- Closes the top of a toy remote's aerial and makes it safe when a child falls on it or pokes a friend.
- Sits on a soft PVC tube, 5.0 mm outside, 3.0 inside, cut square.
- A 1 mm steel wire inside ends 1.5 mm below the tube's end, and must never come through.
- It has to stay on under a 90 N pull; it is small enough to swallow.
- Nothing stands near it.
- Make 100,000 a year.

Safety decides this piece: blunt, soft, and impossible to pull off. Plasticised PVC gives under a blow, and one glue holds it well to a tube of the same plastic.

The bore is 5.28 mm at the mouth, which leaves 0.14 mm all round for glue, and narrows by 0.6° a side so that it leaves the mould. It is 10.5 deep, which gives 3.14 x 5 x 10.5 = 165 mm² of joint. A 90 N pull loads that to 0.55 MPa; a pull test has to confirm it.

The tube bottoms against an end 2.5 mm thick. With the wire 1.5 mm further down, its tip has 4 mm to go before it shows.

Outside, the cap is 7.4 across and 13 long, with a wall of about 1 mm round the tube. Its tip is rounded by 2.8 mm, so no edge is left to hurt an eye.

The part in build123d (millimetres):

```python
"""Antenna cap."""

import math
from build123d import *

FINE_DRAFT = 0.6
SLEEVE_D = 5
CAP_D = 7.4
CAP_L = 13


def pin(at, d, z0, z1, draft=0.0):
    """A round post or core pin, d across at z0, narrowing toward z1."""
    plane, h = Plane((*at, z0), x_dir=(1, 0, 0), z_dir=(0, 0, math.copysign(1, z1 - z0))), abs(z1 - z0)
    return Solid.make_cone(d / 2, d / 2 - h * math.tan(math.radians(draft)), h, plane) if draft else Solid.make_cylinder(d / 2, h, plane)


with BuildPart() as cap:
    add(pin((0, 0), CAP_D, 0, CAP_L, FINE_DRAFT))
    fillet(cap.edges().sort_by(Axis.Z)[-1], 2.8)
    add(pin((0, 0), SLEEVE_D + 0.28, 0, CAP_L - 2.5, FINE_DRAFT), mode=Mode.SUBTRACT)

result = cap.part
```
